Please design a guard for the optical heads of an instrument that sticks out of a buoy's bow. It must take a 300 N push down at its tip, and touch a ship's side before the heads do.

Datum: the tray's foremost point, on the centre line, at its underside. The tray is 4 mm stainless plate. Its nose is an arc of 150 mm radius, and a cut-out 170 mm wide begins 70 mm behind the datum. Welded 22 mm posts carry the tray 162 mm behind the datum, 150 mm to each side. The instrument is a 160 mm cylinder with its axis 90 mm below the datum. Its body ends 70 mm ahead; two heads of 52 mm, 36 mm to each side, end 95 mm ahead. They need daylight from above.

The guard passes through an opening in the bow fairing, whose top edge is 7 mm above the datum and which is 170 mm wide, with corners of 25 mm radius. Keep within 150 mm ahead. Sea water, zinc anodes on the tray's frame; five a year.

Daylight rules out a plate, so this is an open U of 12 mm rod, bent once and welded under the tray. It is 304, like the plate, and shares its zinc.

The legs stand 70 mm to each side of the centre line, which clears the instrument's body by 23 mm. The bend reaches 136 mm ahead of the tray, so a ship's side that is square to the bow meets it 41 mm before the heads. A side that is off square sets the bend's radius (NOSE_GUARD_R): the heads' outer corners lie 71 mm from the bend's centre, and the rod's outside 76 mm. With a radius of 60 mm the outside would lie at only 66 mm, and a side at 40 to 55 degrees off the bow would meet a head first, by up to 5 mm. The legs still clear the fairing's opening, by at least 3 mm at its corners. They start 65 mm behind the tray's tip, just short of the cut-out, and overlap the plate by about 48 mm for the welds.

From the plate's edge to the tip is 147 mm. At 300 N the two legs bear 300 × 147/(2 × 170) = 130 MPa in bending, against about 205 MPa for 304 at yield.

The plate's narrow rim is too weak alone. Some 80 mm behind the datum, two strips 48 mm wide beside the cut-out take the push on a lever of 210 mm, and would bear 300 × 210 × 6/(2 × 48 × 4²) = 246 MPa. So the guard has two flats of 304, 20 × 4 mm. Each is welded on edge beneath its strip, from the outside of the guard's leg, 55 mm behind the datum, straight back to the post, and welded to both. They clear the instrument's body by over 20 mm. Plate and flat together have a section modulus of about 590 mm³ a side, so at the post, on a lever of 281 mm, they bear 300 × 281/(2 × 590) = 71 MPa in bending. The flats run aslant, which adds twist, but the rim stays under 120 MPa; it still wants a load test.

The model, in OpenSCAD, has the flats joined to the legs:

```openscad
// Nose guard. Stands out over the instrument's heads; its two flats stiffen the tray's rim.
// y points ahead and z up, from the rod's axis; the brief's datum is at (0, 570, 6).

$fn = 192;

GUARD_D = 12;
NOSE_GUARD_R = 70;            // the rod's outside lies beyond the heads' corners, 71 from the bend's centre
NOSE_GUARD_Y = [505, 630];
FLAT_T = 4;
FLAT_H = 20;
FLAT_Y = 515;                 // where each flat meets its leg
POST_X = 150;                 // the tray's posts, where the flats end
POST_Y = 408;
POST_D = 22;

half = NOSE_GUARD_R;
start = NOSE_GUARD_Y[0];
leg = NOSE_GUARD_Y[1];
d = GUARD_D;

module section() {
    translate([half, 0]) circle(d = d);
}

module rod() {
    translate([0, leg, 0]) {
        rotate_extrude(angle = 180) section();
        for (side = [0, 1])
            mirror([side, 0, 0])
                rotate([90, 0, 0])
                    linear_extrude(leg - start) section();
    }
}

module flat() {
    root = [half + d / 2 - 2, FLAT_Y];   // 2 into the leg, for the weld
    way = [POST_X, POST_Y] - root;
    translate([root[0], root[1], d / 2 - FLAT_H])
        rotate(atan2(way[1], way[0]))
            translate([0, -FLAT_T / 2, 0])
                cube([norm(way) - POST_D / 2, FLAT_T, FLAT_H]);
}

union() {
    rod();
    for (side = [0, 1])
        mirror([side, 0, 0]) flat();
}
```
